Seven push buttons on a robot's connector plate release its brakes. Pressed by mistake together with the enabling button, one lets an arm drop, so a leaning hand or a dropped spanner must not reach them. A fingertip must.

The plate stands upright, and the buttons sit in one level row. From the middle of the guard they are at −63, −45, −27, −9, 9, 27 and 63 mm; the last is the enabling button. They end 1 mm behind the plate's face, under a rubber membrane that is 1.2 mm thick when squeezed. Your part presses this membrane onto the plate all round the row. The plate has M4 nuts at −85 and +85 mm on the row's line.

There is room for 192 × 40 mm, centred on the row. Expect wood dust and rough handling. We build 600 robots a year, with one guard each.

Depth and width of the opening do the guarding. An 8 mm plate over the membrane puts each button 8 + 1.2 + 1 = 10.2 mm down a well. The wells are upright slots 15 mm wide and 22 mm high, with 6 mm corners: a palm doesn't enter. At the 18 mm button pitch this leaves 3 mm of metal between them.

Round wells 14 mm across would also stop many fingers. Most men's index fingertips are 16 to 20 mm wide, 2 to 6 mm too wide, and would stick before they reach the button. The slots take a finger turned on its side. They also let in the end of a small spanner if it is pushed straight at them, but a dropped one falls past the upright plate, not 10.2 mm into it.

A solid bar of S235 takes knocks, and flat plate needs no tooling. The outline and the slots are laser cut, the screw holes are drilled, and the edges are tumbled so that they don't cut a finger. Zinc plating follows.

The guard is 186 × 30 mm with 6 mm corners. That puts 8 mm beyond each screw centre and leaves 4 mm of land above and below the slots to press on the membrane. But two screws 170 mm apart don't press it all round. At only 0.5 MPa the rubber pushes back with 1.7 kN, and the slotted bar would bow about 0.8 mm, more than the 0.3 mm by which the 1.5 mm rubber is to be squeezed. So that wood dust stays out, the membrane is glued to the plate with contact adhesive round every button before the guard goes on. To renew it, the old one has to be scraped off. The screw holes are 4.5 mm, for the two M4.

CAD program (build123d, mm):

```python
"""Button guard."""

import math
from collections import namedtuple
from build123d import *

Holes = namedtuple("Holes", "name kind places d depth fine", defaults=[0])  # kind: drill, tap, ream, socket (reamed to its floor), or spot (flat bottom); a place's z points out of the metal; fine: a fine thread's pitch
PITCH = {3: 0.5, 4: 0.7, 5: 0.8, 6: 1, 8: 1.25, 10: 1.5, 12: 1.75, 16: 2, 20: 2.5, 24: 3}
FLIP = Rot(180, 0, 0)
SIDE = Rot(90, 0, 0)  # stands a profile drawn in x and y upright, with its y along z


def polar(r, angle, x=0, y=0):
    return x + r * math.cos(math.radians(angle)), y + r * math.sin(math.radians(angle))


def spots(points, z=0, down=False):
    return [Pos(x, y, z) * (FLIP if down else Pos()) for x, y in points]


def corners(a, b, x=0, y=0):
    return [(x + a, y - b), (x + a, y + b), (x - a, y + b), (x - a, y - b)]


def on(frame, places, lift=0):
    return [frame * place * Pos(0, 0, lift) for place in places]


def lifted(places, lift):
    return on(Pos(), places, lift)


def box_circles(length, width, r, x=0, y=0):
    return [(*c, r) for c in corners(length / 2 - r, width / 2 - r, x, y)]


STOCK = 3  # how far each drill's profile starts above the face
CLEARANCE = {3: 3.4, 4: 4.5, 5: 5.5, 6: 6.6, 8: 9, 10: 11, 12: 13.5, 16: 17.5, 20: 22, 24: 26}
BUTTON_PITCH = 18
BUTTON_ROW = 18
GUARD_SIZE = (186, 30)
GUARD_THICK = 8
FINGER_SLOT = (15, 22)  # takes a fingertip turned on its side


def outline(points):
    """A face through corners (x, y) or (x, y, radius)."""
    spans = []
    for before, here, after in zip(points[-1:] + points[:-1], points, points[1:] + points[:1]):
        corner, r = Vector(*here[:2]), here[2] if len(here) > 2 else 0
        u, v = (Vector(*before[:2]) - corner).normalized(), (Vector(*after[:2]) - corner).normalized()
        half = math.acos(max(-1, u.dot(v))) / 2
        spans.append([corner + u * r / math.tan(half), corner + (u + v).normalized() * (r / math.sin(half) - r), corner + v * r / math.tan(half)] if r else [corner])
    return joined(spans)


def belt_spans(circles, inset=0):
    """Start, middle and end of each arc of a belt laid anticlockwise round circles (x, y, r); a negative r curves inward."""
    wheels = [(x, y, r - inset) for x, y, r in circles]
    normals = [math.degrees(math.atan2(b[1] - a[1], b[0] - a[0]) - math.acos((a[2] - b[2]) / math.dist(a[:2], b[:2]))) for a, b in zip(wheels, wheels[1:] + wheels[:1])]
    spans = []
    for (x, y, r), start, end in zip(wheels, normals[-1:] + normals[:-1], normals):
        sweep = (end - start) % 360 if r > 0 else -((start - end) % 360)
        spans.append([Vector(*polar(r, start + sweep * k / 2, x, y)) for k in range(3)])
    return spans


def joined(spans):
    edges = []
    for span, following in zip(spans, spans[1:] + spans[:1]):
        if len(span) == 3:
            edges.append(Edge.make_three_point_arc(*span))
        if (following[0] - span[-1]).length > 1e-6:
            edges.append(Edge.make_line(span[-1], following[0]))
    return Face(Wire(edges))


def belt(circles, inset=0):
    return joined(belt_spans(circles, inset))


def prism(face, z0, z1, at=Pos(), mode=Mode.ADD):
    extrude(at * Pos(0, 0, z0) * face, z1 - z0, dir=Plane(at).z_dir, mode=mode)


def hole_profile(holes):
    r, depth = holes.d / 2, holes.depth
    if holes.kind == "spot":
        return [(0, STOCK), (r, STOCK), (r, -depth), (0, -depth)]
    core, deep = drilled(holes)
    step = [(r, -depth)] * (core < holes.d) + [(core / 2, -depth)] * (deep > depth)
    return [(0, STOCK), (r, STOCK), *step, (core / 2, -deep), (0, -deep - core * 0.3)]


def drilled(holes):
    """The drill's diameter, and the depth of that full diameter."""
    if holes.fine:
        return holes.d - holes.fine, holes.depth + 2 * holes.fine
    if holes.kind == "tap":
        return {8: 6.8, 12: 10.2}.get(holes.d, holes.d - PITCH[holes.d]), holes.depth + 2 * PITCH[holes.d]
    return (holes.d - 0.2, holes.depth + (holes.kind == "ream")) if holes.kind in ("ream", "socket") else (holes.d, holes.depth)


def drill(*patterns):
    bits = [(Solid.revolve(SIDE * outline(hole_profile(holes)), 360, Axis.Z), holes.places) for holes in patterns]
    add([place * bit for bit, places in bits for place in places], mode=Mode.SUBTRACT)


*BUTTONS, _, ENABLE_BUTTON = [((k - 3.5) * BUTTON_PITCH, BUTTON_ROW) for k in range(8)]
GUARD_PLAN, GUARD_SCREWS = box_circles(*GUARD_SIZE, 6), spots([(side * (GUARD_SIZE[0] / 2 - 8), 0) for side in (-1, 1)])
GUARD_HOLES = [Holes("screws", "drill", lifted(GUARD_SCREWS, GUARD_THICK), CLEARANCE[4], GUARD_THICK + 1)]

with BuildPart() as guard:  # goes on over the membrane, which is glued to the plate
    prism(belt(GUARD_PLAN), 0, GUARD_THICK)
    for x, _ in (*BUTTONS, ENABLE_BUTTON):
        prism(belt(box_circles(*FINGER_SLOT, 6, x)), 0, GUARD_THICK, mode=Mode.SUBTRACT)
    drill(*GUARD_HOLES)

result = guard.part
```
